The motors make our pool robot tail-heavy in the water. Use the empty tail behind them for a float with at least 3.4 N of lift.

The room, in mm from the robot's datum (y rearward, z up from the floor):
- Bulkhead in front, its rear face at about y 135.3; above z 98 a lip of the rear hood laps it and reaches y 136.9.
- Rear hood, curved inside to a 46 radius about y 130, z 56.
- Hull floor at z 15, curving up behind y 141; side walls 178 apart at mid-height.
- Drain slots in the floor, y 136.6 to 140.6, which must stay open.
- Two hood screw posts at x ±54, y 150: 15.5 across at the floor, 13.2 at z 82, with 8 mm bosses above.

It goes in from above before the hood, and is held only by what surrounds it. Chlorinated water, 2 m deep. 40,000 a year.

A lift of 3.4 N needs some 350 cm³ of water displaced, which takes most of this room. The piece therefore follows the room closely, in closed-cell foam moulded from beads. Foam forgives the small differences between hood and hull, and it can't flood.

In side view it is about 40 mm deep and 86 mm high, rounded at the back to follow the hood. It comes to about 400 cm³ after its notches, or 3.9 N before its own weight.

The mould parts at z 56, where the float is widest, and its two ends draft by 1° from there.

The front lower edge is cut away at a slant, so that water still reaches the drain slots. The front face leans back toward the top to clear the hood's lip.

Two notches 15.4 mm wide take the posts. They run out through the front face, as closed holes would leave webs under 7 mm thick.

The part in CadQuery (millimetres):

```python
"""Tail float. Fills the tail behind the bulkhead, where it bears up the motors; it is notched for the hood's two posts and clears the drain slots."""

import math
import cadquery as cq

WALL = 3
DRAFT = 1.0
PLAY = 0.3
SIDE_IN = 88.6
FLOOR_Z = 12
HOOD_CENTRE = (130, 56)
HOOD_R = 49
BULKHEAD_Y = 134
HOOD_SCREWS = [(-54, 150), (54, 150)]


def tan(angle):
    return math.tan(math.radians(angle))


y, z = HOOD_CENTRE
front = BULKHEAD_Y + 1.45

# Side outline, with parabolas round the tail
side = (
    cq.Workplane("YZ")
    .moveTo(front, z)
    .lineTo(front + 1.8, 101.2)
    .lineTo(y + 10, 100.7)
    .bezier([(y + HOOD_R - 8, 91.5), (y + HOOD_R - 3.2, z)], includeCurrent=True)
    .bezier([(y + HOOD_R - 7, 24.5), (y + 12, FLOOR_Z + WALL + 0.3)], includeCurrent=True)
    .lineTo(front + 0.6, 22)
    .close()
    .extrude(100, both=True)
)

# Flanks, drafted up and down from the hood's centre height
half = SIDE_IN + PLAY
low = half - z * tan(DRAFT)
high = half - (110 - z) * tan(DRAFT)
foam = (
    cq.Workplane("XZ", origin=(0, 190, 0))
    .polyline([(-low, 0), (low, 0), (half, z), (high, 110), (-high, 110), (-half, z)])
    .close()
    .extrude(190 - y)
    .intersect(side)
)

# Notches for the hood's posts, widening up and down from the same height
for x, v in HOOD_SCREWS:
    y0, y1 = y - 9, v + 7.7
    notch = (
        cq.Workplane("XY", origin=(x, (y0 + y1) / 2, z))
        .rect(2 * (7.7 - 7.5), y1 - y0 - 2 * 7.5)
        .offset2D(7.5)
        .extrude(110 - z, taper=-DRAFT)
    )
    foam = foam.cut(notch).cut(notch.mirror("XY", (0, 0, z)))

result = foam
```
